A drone's tail booms slide onto short aluminium tubes, and each tube needs a filling that supports its bolts and holds the electrical socket. Measured aft from the boom joint, the tube has a 36 mm bore and a 37.9 mm outside and ends at 90; it enters a boom of 38.2 mm bore, M4 bolts cross it sideways at 14 and 32 and clamp with up to 500 N, and the 22 mm socket, 20 mm long, must have its face at 102. Two 4.5 mm power leads and three of up to 2.5 mm run through to the socket, the joint is made by hand in the field from -20 to 45 °C, and 80 are needed a year.

The core joins cross posts, a thin sleeve and a tapered nose, with open room for wires. Powder printing in PA12 gives that in one piece.

Each bolt runs through a 9 mm post with a 4.5 mm bore. Its section is 48 mm², so 500 N presses it with 10 MPa, and the tube isn't squeezed oval. Above and below the posts about 12 mm stays free for the leads.

A 1 mm sleeve, 35.7 mm across, ties the posts to the nose and is glued into the tube with a 0.15 mm gap.

The nose starts with a short collar against the tube's end. It then tapers from 37.5 to 30 mm. The boom can therefore start 4 mm off centre and still find its way on. A collar as wide as the tube could jam in the boom: powder printing holds about ±0.3 mm, so it might come out at 38.2 mm, the boom's whole bore, and at 45 °C it outgrows the aluminium by a further 0.07 mm. Drawn at 37.5 mm, it reaches 37.87 mm at most, just under the tube's 37.9 mm.

At its smallest, printed at 37.2 mm and shrunk 0.11 mm more than the aluminium at -20 °C, the collar lies 0.41 mm below the tube's surface, and a sleeve printed small can sit another 0.3 mm off centre. The boom could catch on that edge of 0.71 mm, so the tube's designer is asked for a 0.8 mm chamfer round the outside of this end.

Just as far off centre, a collar of 37.87 mm would stand nearly 0.3 mm proud of the tube on one side, and take up almost all the boom's play of 0.3 mm. So the core is held centred while its glue sets, and any edge that still stands proud is sanded flush before a boom goes on.

A 22.2 mm bore through the nose holds the socket over 16 mm, with its face flush with the tip at 102 mm. The same ±0.3 mm can bring this bore down to 21.9 mm, too tight for the socket, and the sleeve up to 36 mm, which leaves no gap for glue in the tube. Both are still drawn this close, because looser sizes would let the nose and the socket sit further off centre. So both are tried dry, and sanded where they are tight until they slip together with room for glue, before anything is glued.

The part in CadQuery (millimetres):

```python
"""Joiner core. Its posts keep the coupling's bolts from crushing the tubes; its tapered nose leads the tail boom on, and holds the tail's socket."""

import cadquery as cq

CLEAR = {2: 2.4, 3: 3.4, 4: 4.5, 5: 5.5, 6: 6.6}  # clearance holes
SHELL = 1.0  # printed walls
COUPLING_BOLTS = (14, 32)
JOINER_D, JOINER_BORE, JOINER_L, JOINER_NOSE, JOINER_TIP_D = 37.9, 36, 180, 12, 30  # ground from tube 38 x 1
COLLAR_D = JOINER_D - 0.4  # no wider than the tube, even printed 0.3 large and at 45 degrees
BOOM_PLUG_D = 22

r, end, hub = JOINER_BORE / 2 - 0.15, JOINER_L / 2 + 0.1, BOOM_PLUG_D / 2 + 0.1  # sleeve and socket are tried dry, and sanded where tight
start, tip = COUPLING_BOLTS[0] - 8, JOINER_L / 2 + JOINER_NOSE
bolts = cq.Workplane("XZ").pushPoints([(x, 0) for x in COUPLING_BOLTS])

core = (
    cq.Workplane("XY")
    .polyline([
        (start, r - SHELL), (end - 4, r - SHELL), (end - 4, hub), (tip, hub), (tip, JOINER_TIP_D / 2),
        (end + 1, COLLAR_D / 2), (end, COLLAR_D / 2), (end, r), (start, r),
    ])
    .close()
    .revolve(360, (0, 0, 0), (1, 0, 0))
)
posts = bolts.circle(4.5).extrude(r, both=True).intersect(
    cq.Workplane("YZ").circle(r - SHELL / 2).extrude(JOINER_L / 2, both=True)
)
core = core.union(posts).cut(bolts.circle(CLEAR[4] / 2).extrude(30, both=True))

result = core
```
